A robot's column turns a little more than one full turn. A pin under it then pushes a sliding block against a soft pad, and this part guides the block and holds the pads.

Datum: centre of the seat on the iron base, x along the slide, z up.

- Seat: flat, four M16 threads at x ±132, y ±26.
- Slider: foot 70 x 59 x 27 mm on the seat; nose 30 x 36 mm, standing to z 88.
- Travel: 62 mm each way until the foot touches a pad.
- Pads: two, 20 x 44 x 27 mm, glued in at the ends.
- The pin's end sweeps past at z 53.
- The rim of the column's reducer turns with it: its underside is at z 50, and it reaches over this part as far as y -26.
- Load: 12,250 N m at 272 mm radius, so 45 kN along x, above the foot.
- Indoors, wood dust; 40 a year.

The push arrives above the foot, so the slider wants to tip as well as slide. It has to be held down as well as stopped.

One S355 block, 300 x 88 x 46 mm, does both. It is milled from plain block, which needs no pattern. From below, a track 234 x 60 mm and 28 mm deep takes the foot with 1 mm of play, and a pad at each end. The 18 mm roof left above it holds the foot down. The block's top stays 7 mm under the pin and 4 mm under the reducer's rim.

A slot 174 x 38 mm lets the nose through. It is 10 mm longer at each end than the travel needs, so the pad can squash before steel meets steel.

The end walls are 33 mm thick, with the screws in them, beyond the track. At 100 kN each, four screws hold 4 x 100 x 0.15 = 60 kN by friction, against 45 kN. Their heads are sunk 12 mm. Being 16 mm high, they stand 4 mm out, and the pin passes 3 mm above them, which leaves no room for washers.

CAD program (CadQuery, mm):

```python
"""Stop housing."""

import cadquery as cq

CLEAR = {3: 3.4, 4: 4.5, 5: 5.5, 6: 6.6, 8: 9, 10: 11, 12: 13.5, 14: 15.5, 16: 17.5, 24: 26}  # ISO 273
HEAD = {3: 5.5, 4: 7, 5: 8.5, 6: 10, 8: 13, 10: 16, 12: 18, 14: 21, 16: 24}  # ISO 4762
TRAIL = 62
STOP_HOUSING, SLIDER_FOOT, SLIDER_NOSE, STOP_PAD, SLIDER_PLAY = (300, 88, 46), (70, 59, 27), (30, 36, 88), (20, 44, 27), 1

TRACK = SLIDER_FOOT[0] + 2 * (TRAIL + STOP_PAD[0])


def slab(width, height, thickness, corner):
    return cq.Workplane("XY").rect(width, height).extrude(thickness).edges("|Z").fillet(corner)


thickness = STOP_HOUSING[2]

track = slab(TRACK, SLIDER_FOOT[1] + SLIDER_PLAY, SLIDER_FOOT[2] + SLIDER_PLAY, 8)
slot = slab(SLIDER_NOSE[0] + 2 * TRAIL + STOP_PAD[0], SLIDER_NOSE[1] + 2 * SLIDER_PLAY, thickness + 1, 8)

result = (
    slab(STOP_HOUSING[0], STOP_HOUSING[1], thickness, 6)
    .cut(track)
    .cut(slot)
    # screws
    .faces(">Z")
    .workplane(origin=(0, 0, thickness))
    .rarray(STOP_HOUSING[0] - 36, STOP_HOUSING[1] - 36, 2, 2)
    .cboreHole(CLEAR[16], HEAD[16] + 2, 12)
)
```
